This part closes the underside of a DN200 vacuum valve and is its pump flange. Heights count from the pump flange's face.
- Pump: bore 200, recess 213.2 x 5, face 285, twelve M10 threads 15 deep on 260, at 15° + 30°k.
- Valve body: joint at 16, outside 300, locating bore 206.1 x 5; 24 M6 threads on 288, at 7.5° + 15°k.
- A ring piston, 220 to 276 across, must stop with its underside at 18.5. Behind it 36 springs, 15 across, are then 18.5 long, 2.5 of that in the piston. They sit on 248, at 0° and ±8° from every 30°, and their space must breathe. So must six pins in the piston, on 244, at 15° + 60°k: their vents open in its underside.
- A sealing ring, bore 206.2, slides here. Its inner O-ring works at 45.75 to 48.25 and must hang free at 51.25.
- A plate passes at 54; pressure may drop it 1 mm, with 4 kN.
- Piston air pushes with up to 15 kN. Halogen gas, vacuum, 120 °C. 400 a year.

The part has to be flange, spring seat, piston stop and ring guide on one axis, so I turn it from an aluminium 6061-T6 ring and drill it afterwards.

The guide is a tube, 200 inside and 206 outside. Its full diameter ends at 49.5, then a 30° lead-in lets the O-ring off and on. The tube stops at 53, 1 mm under the plate; 4 kN on that end is about 3 MPa.

A land 2.5 high stops the piston at 18.5. It also closes the M10 holes: 15.3 deep in a 16 mm flange would leave 0.7 mm, and the land makes it 3.2. Spring pockets are 16 across with a 2.5 floor. A 3 mm hole from the rim opens into one pocket, and a shallow groove in the land, on 244, links the others and the pins' vents.

The 24 screw heads sit in counterbores 7 deep, below the flange face. With the plate resting on the tube as well, each screw takes (15 + 4)/24 = 0.8 kN. An O-ring groove 2.7 deep round the tube's foot seals the joint.

CAD program (CadQuery, mm):

```python
"""Cover flange."""

from math import radians, tan
import cadquery as cq

BORE_R, FLANGE_R, BOLT_R, FACE_R, FACE_H = 100, 150, 130, 142.5, 7
RECESS_R, RECESS_H, BOLT_DEPTH = 106.6, 5, 15.3
COVER_H = 16
FLOOR = 26
GROOVE_W = 4.6
GROOVE_H = 2.7
LEAD_IN, LEAD_ANGLE = 1.5, 30  # leads the sealing ring's O-ring onto the tube
FLARE = LEAD_IN * tan(radians(LEAD_ANGLE))
STROKE = 2
CHAMBER_RI, CHAMBER_RO, LAND_H, LAND_GAP = 110, 138, 2.5, 0.5  # 4 bar gives 8.5 kN; the cover's land closes the flange holes and stops the piston
SPRING_R = 124
SPRING_STEP = 8
POCKET_D = 16
COVER_POCKET = 13.5
COVER_SCREW_R = 144
VENT_D = 3
VENT_Z = 11
BREATHER = (3, 0.5)
GUIDE_R, GUIDE_Z, REST_GAP = 103, 33.5, 1  # the cover's tube guides the ring, and its end stops a plate that pressure pushes down
RING_Z = FLOOR + STROKE + 0.5
RING_H = 9.5
PIN_R = 122
PLATE_Z = RING_Z + RING_H
CLEAR = {3: 3.4, 4: 4.5, 5: 5.5, 6: 6.6, 8: 9}


def bores(level, radius, start, count, d, depth):
    """A ring of holes that go down from a height, or up if the depth is negative."""
    return (
        cq.Workplane("XY", origin=(0, 0, level))
        .polarArray(radius, start, 360, count)
        .circle(d / 2)
        .extrude(-depth)
    )


def cover_top():
    """The cover's profile from its rim inward: the land with its breather groove, the O-ring's groove and the tube."""
    inner, outer, (wide, deep) = CHAMBER_RI + LAND_GAP, CHAMBER_RO - LAND_GAP, BREATHER
    return [(r, COVER_H + z) for r, z in [
        (FLANGE_R, 0), (outer, 0), (outer, LAND_H),
        (PIN_R + wide / 2, LAND_H), (PIN_R + wide / 2, LAND_H - deep),
        (PIN_R - wide / 2, LAND_H - deep), (PIN_R - wide / 2, LAND_H),
        (inner, LAND_H), (inner, 0),
        (GUIDE_R + GROOVE_W, 0), (GUIDE_R + GROOVE_W, -GROOVE_H), (GUIDE_R, -GROOVE_H),
        (GUIDE_R, GUIDE_Z), (GUIDE_R - FLARE, GUIDE_Z + LEAD_IN), (GUIDE_R - FLARE, PLATE_Z - REST_GAP)]]


cover = (
    cq.Workplane("XZ")
    .polyline([
        (RECESS_R, 0), (FACE_R, 0), (FACE_R, FACE_H), (FLANGE_R, FACE_H), *cover_top(),
        (BORE_R, COVER_H + PLATE_Z - REST_GAP), (BORE_R, RECESS_H), (RECESS_R, RECESS_H)])
    .close()
    .revolve(360, (0, 0, 0), (0, 1, 0))
)

cover = cover.cut(bores(0, BOLT_R, 15, 12, 10, -BOLT_DEPTH))

# three between each two flange screws
for k in (-1, 0, 1):
    cover = cover.cut(bores(COVER_H + LAND_H, SPRING_R, k * SPRING_STEP, 12, POCKET_D, COVER_POCKET + LAND_H))

# lets the spring side of the piston breathe
vent = cq.Workplane("YZ", origin=(FLANGE_R, 0, VENT_Z)).circle(VENT_D / 2).extrude(SPRING_R - FLANGE_R)
cover = cover.cut(vent)

cover = cover.cut(bores(COVER_H, COVER_SCREW_R, 7.5, 24, CLEAR[6], COVER_H))
cover = cover.cut(bores(0, COVER_SCREW_R, 7.5, 24, 11, -FACE_H))

result = cover
```
